Middle section of the case of a 750 W servo motor, 80 mm square, between two end shields. Positions are from its front end; it ends at 74 mm.

- Holds a laminated stator, 74 mm across, from 17 to 57, against 7.1 N m, and leads its heat out. The case may run 80 K warmer than when assembled.
- Shield spigots, 73.87 mm across and 3 mm long, enter both ends.
- Four M4 tie screws run through at (22, 34.5) from the axis and at each quarter turn.
- Four M6 flange screws on a 90 mm circle have 10 mm heads that lie beside the frame, from 0 to 6; a key must reach them from behind.
- On top, a lead passes through an 8 mm hole at 62, and an outlet takes four M3 at 57.5 and 70, each 10.5 mm off centre.
- 3,000 a year.

The outside is the same over its whole length, so an extrusion gives it without a casting die, and 6063 conducts heat well. A groove with a 5.5 mm radius along each corner makes way for the flange screws' heads and the key. It still leaves about 2.8 mm of wall to the bore.

The stator's seat is bored to 73.9 mm, 0.1 mm tight, and the frame is warmed to take it. At 80 K the aluminium outgrows the steel by about 0.065 mm, so some grip remains; retaining compound backs it up. From 17 mm forward the hole narrows to 71 mm and gives the stator a stop. Bored to the same 73.9 mm, the ends also centre the shields, and the rotor with them.

Tie holes of 4.5 mm are drilled through the thicker metal beside the corner grooves, with 1.7 mm left to the bore. The lead hole and M3 threads are drilled from the top, in a jig.

The part in CadQuery (millimetres):

```python
"""Motor frame. Z runs along the motor to the rear, and the front end lies at z = 194; Y is up."""

import math
import cadquery as cq

LEAD_IN = 0.5
CLEARANCE = {2: 2.4, 3: 3.4, 4: 4.5, 5: 5.5, 6: 6.6}


def polar(r, degrees, about=(0, 0)):
    return (about[0] + r * math.cos(math.radians(degrees)), about[1] + r * math.sin(math.radians(degrees)))


def bearing_of(a, b):
    return math.degrees(math.atan2(b[1] - a[1], b[0] - a[0]))


MOTOR_SIDE = 80
FRAME = (194, 268)
GROOVE_EDGE, CORNER_GROOVE_R = 26.5, 5.5  # the frame's four corner grooves
OUTLET_Z = (248, 267.5)
OUTLET_SCREW_X = 10.5
OUTLET_SCREW_INSET = 3.5
LEAD_HOLE_D = 8
LEAD_HOLE_Z = 256
STATOR_D = 74
STACK = (211, 251)
FRAME_BORE_D, FRAME_HOLE_D = STATOR_D - 0.1, 71  # shrink fit and shoulder of the stator
REGISTER_L = 3
TIE_AT = (22, 34.5)
TIE_THREAD = 4
TIE_SCREWS = [polar(math.hypot(*TIE_AT), bearing_of((0, 0), TIE_AT) + 90 * k) for k in range(4)]
OUTLET_SCREWS = [(x, z) for x in (-OUTLET_SCREW_X, OUTLET_SCREW_X) for z in (OUTLET_Z[0] + OUTLET_SCREW_INSET, OUTLET_Z[1] - OUTLET_SCREW_INSET)]


def level(z):
    return cq.Workplane("XY", origin=(0, 0, z))


def stepped_bore(z, steps, way=-1):
    """Bores (diameter, z of the floor) that narrow from the face at z, the first with a lead-in."""
    points = [(0, z), (steps[0][0] / 2 + LEAD_IN, z), (steps[0][0] / 2, z + way * LEAD_IN)]
    for (d, floor), (next_d, _) in zip(steps, [*steps[1:], (0, 0)]):
        points += [(d / 2, floor), (next_d / 2, floor)]
    return cq.Workplane("XZ").polyline(points).close().revolve(360, (0, 0), (0, 1))


def motor_body(z, length):
    """The frame's square with a groove in each corner, for the flange screws."""
    pitch = 2 * GROOVE_EDGE + MOTOR_SIDE / 2
    grooves = (
        level(z)
        .rarray(pitch, pitch, 2, 2)
        .rect(MOTOR_SIDE / 2, MOTOR_SIDE / 2)
        .extrude(length)
        .edges("|Z")
        .fillet(CORNER_GROOVE_R)
    )
    return (
        level(z)
        .rect(MOTOR_SIDE, MOTOR_SIDE)
        .extrude(length)
        .cut(grooves)
        .edges("|Z")
        .filter(lambda e: max(abs(e.Center().x), abs(e.Center().y)) > MOTOR_SIDE / 2 - 0.01)
        .fillet(1.2)
    )


FRONT_REGISTER_END = FRAME[0] + REGISTER_L + 0.5
FRAME_L = FRAME[1] - FRAME[0]

tie_holes = level(FRAME[0]).pushPoints(TIE_SCREWS).circle(CLEARANCE[TIE_THREAD] / 2).extrude(FRAME_L)

# way for the motor's leads and threads for their outlet
top = cq.Workplane("XZ", origin=(0, MOTOR_SIDE / 2, 0))
lead_hole = top.center(0, LEAD_HOLE_Z).circle(LEAD_HOLE_D / 2).extrude(8)
outlet_threads = top.pushPoints(OUTLET_SCREWS).circle(3 / 2).extrude(8)

frame = (
    motor_body(FRAME[0], FRAME_L)
    .cut(stepped_bore(FRAME[0], [(FRAME_BORE_D, FRONT_REGISTER_END)], 1))
    .cut(stepped_bore(FRAME[1], [(FRAME_BORE_D, STACK[0]), (FRAME_HOLE_D, FRAME[0])]))
    .cut(tie_holes)
    .cut(lead_hole)
    .cut(outlet_threads)
)

result = frame
```
